- Job: close the end of a drone's carbon arm tube and keep three leads off the tube's sharp edge.
- Tube: 50 mm outside, 46 mm inside, cut square.
- Datum: the tube's axis, y across and z up. Two supply leads of 6.5 mm pass at (6, 2) and (-6, 2); a signal cable of 4.5 mm passes at (-4, 9).
- A metal stop, 14 mm wide, faces the top of the tube's end at 22 to 25 mm from the axis. The tube is pushed toward it with this part between; 1 to 3 mm may remain there.
- The tube's outside must stay free, since it lies in a 50 mm saddle.
- Clips elsewhere take the pull of the leads. Here there is only vibration.
- Spray chemicals, hosing, -20 to 50 °C.
- 8,000 a year.

The part has to grip both the tube and the leads without a fastener, so it is soft and fits tightly on both. EPDM stands water and weather, and is pressed in a shut mould.

A skirt of 46.4 mm goes into the 46 mm bore. Its wall thins from 3 mm at the web to 1.5 mm at the tip, and the outer edge is bevelled over the last 2 mm so that it starts by hand. The whole bush is 12 mm long.

A 2 mm flange of 49.6 mm covers the carbon's edge and stays inside the tube's outline, so it can't foul the saddle. It also cushions the tube against the stop.

The leads pass a web 5 mm thick. Their holes are 6.1 and 4.1 mm, 0.4 mm under the leads. The thinnest rubber between two holes is about 2.2 mm.

The part in CadQuery (millimetres):

```python
"""Arm bush. It shuts the arm's end, and grips the three leads clear of the carbon's edge.
Here x and y are the tube's y and z; z runs along its axis, from the flange's outer face into the bore."""

import cadquery as cq

ARM_D, ARM_BORE = 50, 46  # standard 50 mm carbon arm tube
BUSH_FLANGE, BUSH_WEB, BUSH_L, BUSH_GRIP = 2, 5, 12, 0.4  # the rubber bush in the arm's end
SUPPLY_IN_ARM, SIGNAL_IN_ARM = [(6, 2), (-6, 2)], (-4, 9)  # the leads' y and z from the arm's axis
SUPPLY_WIRE = 6.5
SIGNAL_WIRE = 4.5


flange, skirt = ARM_D / 2 - 0.2, (ARM_BORE + BUSH_GRIP) / 2
bush = (
    cq.Workplane("XZ")
    .polyline([(0, 0), (flange, 0), (flange, BUSH_FLANGE), (skirt, BUSH_FLANGE), (skirt, BUSH_L - 2), (skirt - 1, BUSH_L),
               (skirt - 2.5, BUSH_L), (skirt - 3, BUSH_WEB), (0, BUSH_WEB)])
    .close()
    .revolve(360, (0, 0), (0, 1))
    .copyWorkplane(cq.Workplane("XY", origin=(0, 0, BUSH_WEB)))
    .pushPoints(SUPPLY_IN_ARM)
    .hole(SUPPLY_WIRE - BUSH_GRIP)
    .copyWorkplane(cq.Workplane("XY", origin=(0, 0, BUSH_WEB)))
    .pushPoints([SIGNAL_IN_ARM])
    .hole(SIGNAL_WIRE - BUSH_GRIP)
)

result = bush
```
